Inside each track lever a shoe slides in a greased, hard-anodised aluminium channel, 74 × 20 mm. A fixed cam moves it by a roller, and it pushes a slider through two springs.

x runs along the lever from its pivot, y across from the channel's middle. The roller's 10 mm stud enters from one face at x 96, 19 mm deep, the last 8 threaded M10 × 1. The roller's middle lies 17 mm off the channel's mid-plane.

The springs, 19.4 mm outside, sit at y ±15 on 10 mm guide pins that this part holds. They bear on it at x 110 and on the slider at x 217, which can come 18 mm closer. The slider's two tails, at y 25.2 to 36, end at x 128 and must then stop on this part. Keep clear of x below 74. Spring force is 1,360 N, at most 2,580. Forty a year.

Bronze runs well on a greased anodised channel, so the shoe is milled from it, 73.8 × 19.8 mm, with 0.1 mm clear on each side.

The head fills x 80 to 110. Its full width gives the slider's tails something to stop on, and its front face seats the springs. The guide pins press into two reamed 10 mm holes. The roller's hole passes between them with 5 mm of metal on either side, reamed for the shank and tapped beyond.

The roller pushes off-centre: 2,580 N × 17 mm = 44 N·m, trying to rock the shoe. On a 30 mm head alone that would press the edges with 1.5 kN. A stem 6 mm wide therefore runs forward between the springs to x 195. Over 115 mm the force falls to 0.38 kN. The stem clears each spring by 2.3 mm, and the slider by 4 mm when the springs are fully pressed.

CAD program (OpenSCAD, mm):

```openscad
// Follower.

$fn = 96;
eps = 0.01;

CHANNEL = [74, 20];
FOLLOWER = [CHANNEL[0] - 0.2, CHANNEL[1] - 0.2];
FOLLOWER_FROM = 80;
FOLLOWER_HEAD = 110;
FOLLOWER_STEM = [195, 6];  // end, width
SPRING_YS = [-15, 15];
CAM_ROLLER_AT = 96;

CORNER_R = 1;
STEM_ROOT_R = 2.55;
HOLE_D = 10;

module outline() {
    y = FOLLOWER[0] / 2;
    end = FOLLOWER_STEM[0];
    stem = FOLLOWER_STEM[1];
    half = [[FOLLOWER_FROM, y], [FOLLOWER_HEAD, y], [FOLLOWER_HEAD, stem / 2], [end, stem / 2]];

    // Round the outer corners, then the roots of the stem
    offset(r = CORNER_R) offset(delta = -CORNER_R)
        offset(r = -STEM_ROOT_R) offset(delta = STEM_ROOT_R)
            polygon(concat(
                [for (p = half) [p[0], -p[1]]],
                [for (i = [len(half) - 1 : -1 : 0]) half[i]]
            ));
}

// A bronze shoe; its stem, between the springs, keeps it from rocking.
module follower() {
    difference() {
        linear_extrude(FOLLOWER[1], center = true)
            outline();

        translate([CAM_ROLLER_AT, 0, 0])
            cylinder(d = HOLE_D, h = FOLLOWER[1] + 2 * eps, center = true);

        for (y = SPRING_YS)
            translate([FOLLOWER_FROM - eps, y, 0])
                rotate([0, 90, 0])
                    cylinder(d = HOLE_D, h = FOLLOWER_HEAD - FOLLOWER_FROM + 1);
    }
}

follower();
```
